In each hollow foot of a walking toy a small swinging claw hangs on a level pin. This bracket holds the pin under the leg and limits the claw's swing. Four per toy make 400,000 a year.

Datum: the pin's axis, 3 mm above the floor, and the bracket face that the claw runs beside.
- Pin: 1.4 mm body on the claw's side, 1.0 mm tenon through the bracket.
- Claw: from 0.25 to 3.25 mm off the face. Its hub has a radius of 1.8 mm. Its flat top edge lies 0.43 mm below the axis and reaches at least 3 mm to both sides.
- The claw must stop at 30° each way.
- The leg's steel underside slopes up at about 45° over the claw, and is some 6 mm above the axis at 2.3 mm off the face.
- Up to 5 N through the pin when someone presses on the toy.

Pin support, stops and attachment can all come from one strip of sheet. The lug is 0.4 mm DC01, pierced and blanked in one stroke and bent on a multi-slide.

The plate is 3.4 mm wide with a round end about the 1.0 mm tenon hole. At its top a flange, 2.6 mm wide and 3.5 mm long, leans 44° over the claw. That follows the leg's slope and gives a flat to spot-weld.

Two ears turn out along the pin, one on each side. Their lower edges stand 1.0 mm above the axis and reach 2.6 mm out, which is where the claw's top edge arrives at 30°. They are 2.2 mm from the axis inside, so the hub turns free by 0.6 mm. The claw strikes them on edge, against 1.3 mm of depth rather than 0.4 mm of thickness.

The part in build123d (millimetres):

```python
"""Lug. The flange is welded into the leg's arch; the ears stop the claw.
The pin's axis is the z axis, y points up in the toy, and the claw runs on the +z side of the face at z = 0.
Sizes named _Z are heights above the floor."""

from build123d import *

CLAW_Z = 3.0
TENON_D = 1.0
LUG_T, LUG_W, LUG_KNEE_Z = 0.4, 3.4, 5.8
LUG_SLOPE, LUG_FLANGE_W, LUG_FLANGE_L = 44, 2.6, 3.5
LUG_EAR_Z, LUG_EAR_H, LUG_EAR_L = 4.0, 1.3, 2.0
BEND_R = 0.5


def flanks(start, heading, steps, t):
    """Both sides of a strip, as the points of each straight (a length) and bend (angle, radius of its middle)."""
    at, way, sides = Vector(*start), Vector(1, 0).rotate(Axis.Z, heading), ([], [])
    for step in steps:
        left = Vector(-way.Y, way.X)
        if isinstance(step, tuple):
            angle, radius = step
            centre = at + left * (radius if angle > 0 else -radius)
            spots = [(centre + (at - centre).rotate(Axis.Z, angle * f), left.rotate(Axis.Z, angle * f)) for f in (0, 0.5, 1)]
            way = way.rotate(Axis.Z, angle)
        else:
            spots = [(at, left), (at + way * step, left)]
        at = spots[-1][0]
        for side, off in zip(sides, (t / 2, -t / 2)):
            side.append([p + n * off for p, n in spots])
    return sides


def run(points):
    return Edge.make_line(*points) if len(points) == 2 else Edge.make_three_point_arc(*points)


def band(start, heading, steps, t):
    """The section of a bent strip."""
    left, right = flanks(start, heading, steps, t)
    face = Face(Wire([run(p) for p in (*left, [left[-1][-1], right[-1][-1]], *right[::-1], [right[0][0], left[0][0]])]))
    return face if face.normal_at().Z > 0 else -face


def flat_piece(face, z, t):
    with BuildPart() as part:
        with BuildSketch(Plane.XY.offset(z)):
            add(face)
        extrude(amount=t)
    return part.part


def lug_face():
    """The lug as far as it stays flat."""
    with BuildSketch() as face:
        Circle(LUG_W / 2)
        Rectangle(LUG_W, LUG_KNEE_Z - CLAW_Z, align=(Align.CENTER, Align.MIN))
        Circle(TENON_D / 2, mode=Mode.SUBTRACT)
    return face.sketch


knee = BEND_R + LUG_T / 2
flange = band((LUG_KNEE_Z - CLAW_Z, -LUG_T / 2), 0, [(LUG_SLOPE, knee), LUG_FLANGE_L], LUG_T)
ear = band((LUG_W / 2, -LUG_T / 2), 0, [(90, knee), LUG_EAR_L], LUG_T)
with BuildPart() as lug:
    add(flat_piece(lug_face(), -LUG_T, LUG_T))
    extrude(Plane.YZ * flange, amount=LUG_FLANGE_W / 2, both=True)
    extrude(Plane.XZ.offset(CLAW_Z - LUG_EAR_Z) * ear, amount=LUG_EAR_H, dir=(0, 1, 0))
    mirror(about=Plane.YZ)

result = lug.part
```
